Four of these carry a 90 g solar car that pupils put together by hand.

- Axle: plain 2.0 mm steel wire, its centre 22 mm above the floor. It must drive the wheel without glue or screw.
- The axle's end lies 1 mm outboard of the wheel's middle plane, and must be covered.
- The push must set the wheel's place by itself.
- Torque: 6.2 mN m at most. Load: 10 N, when a child leans on the car.
- The wheel is also the handle for drawing the axle out of a pulley that grips it with 27 N. It must hold clearly better than that.
- A sleeve on the axle ends 11.4 mm inboard of the wheel's middle plane.
- Smooth floors, dry.
- 80,000 a year.

The axle height fixes the diameter at 44 mm. At 80,000 a year the wheel is a single PP moulding, parted in its middle plane, with a rounded 4.5 mm rim and six spokes.

The hub's bore is blind and 4 mm deep. The wire stops on its floor, which places the wheel and covers the wire's end with 1.6 mm of plastic.

The bore is loose, at 2.2 mm, and six ribs 0.3 mm wide close it to 1.9. They flatten at about 40 MPa, so the push hardly depends on the bore's exact size. At a friction of 0.2 they hold 6 x 3.7 x 0.3 x 40 x 0.2 = 53 N, twice the pulley's 27 N. At a 1 mm radius that is 53 mN m, far above the 6.2 needed. Some of it will fade as the PP relaxes.

The part in CadQuery (millimetres):

```python
"""Wheel. Six-spoked wheel about z, with the closed end of its hub toward +z."""

import math
import cadquery as cq

LEAD_IN = 0.3
PRESS_D, RELIEF_D, GRIP_W, GRIP_RIBS = 1.9, 2.2, 0.3, 3
WHEEL_RIBS = 6  # 53 N: a wheel holds better than the pulley and a sleeve, and serves as the axle's handle
WHEEL_D, RIM_W, RIM_DEPTH, RIM_R = 44, 4.5, 4.5, 1.3
SPOKES, SPOKE_W, SPOKE_T, SPOKE_R = 6, 3, 2.4, 0.8
HUB_D, HUB_IN, HUB_OUT, HUB_R, HUB_DRAFT = 5.6, 3, 2.6, 0.9, 3
HUB_BORE_DEPTH = 4


def lean(height, degrees):
    """How far a drafted wall leans over its height."""
    return height * math.tan(math.radians(degrees))


def ribbed_bore(depth, grip_len, ribs=GRIP_RIBS):
    """The room for a 2 mm shaft, from its mouth at z = 0. The ribs begin at the mouth, with a lead-in."""
    grip = (
        cq.Workplane("XY")
        .polarArray(RELIEF_D / 2, 0, 360, ribs)
        .rect(PRESS_D / 2, GRIP_W)
        .extrude(grip_len)
    )
    press = cq.Workplane("XY").circle(PRESS_D / 2).extrude(depth)
    lead_in = cq.Workplane(obj=cq.Solid.makeCone(PRESS_D / 2 + LEAD_IN, PRESS_D / 2, LEAD_IN))
    return cq.Workplane("XY").circle(RELIEF_D / 2).extrude(depth).cut(grip).union(press).union(lead_in)


rim_middle = (WHEEL_D - RIM_DEPTH) / 2
hub = (
    cq.Workplane("XZ")
    .polyline([
        (0, -HUB_IN),
        (HUB_D / 2 - lean(HUB_IN, HUB_DRAFT), -HUB_IN),
        (HUB_D / 2, 0),
        (HUB_D / 2 - lean(HUB_OUT, HUB_DRAFT), HUB_OUT),
        (0, HUB_OUT),
    ])
    .close()
    .revolve(360, (0, 0, 0), (0, 1, 0))
    .edges(">Z")
    .fillet(HUB_R)
)
rim = (
    cq.Workplane("XZ")
    .sketch()
    .push([(rim_middle, 0)])
    .rect(RIM_DEPTH, RIM_W)
    .reset()
    .vertices()
    .fillet(RIM_R)
    .finalize()
    .revolve(360, (0, 0, 0), (0, 1, 0))
)
spoke = (
    cq.Workplane("XY")
    .box(rim_middle - HUB_D / 4, SPOKE_W, SPOKE_T, centered=(False, True, True))
    .edges("|X")
    .fillet(SPOKE_R)
    .translate((HUB_D / 4, 0, 0))
)

wheel = hub.union(rim)
for k in range(SPOKES):
    wheel = wheel.union(spoke.rotate((0, 0, 0), (0, 0, 1), k * 360 / SPOKES))

# The axle is pressed in until it meets the floor of the bore
wheel = wheel.cut(ribbed_bore(HUB_BORE_DEPTH, HUB_BORE_DEPTH, WHEEL_RIBS).translate((0, 0, -HUB_IN)))

result = wheel
```
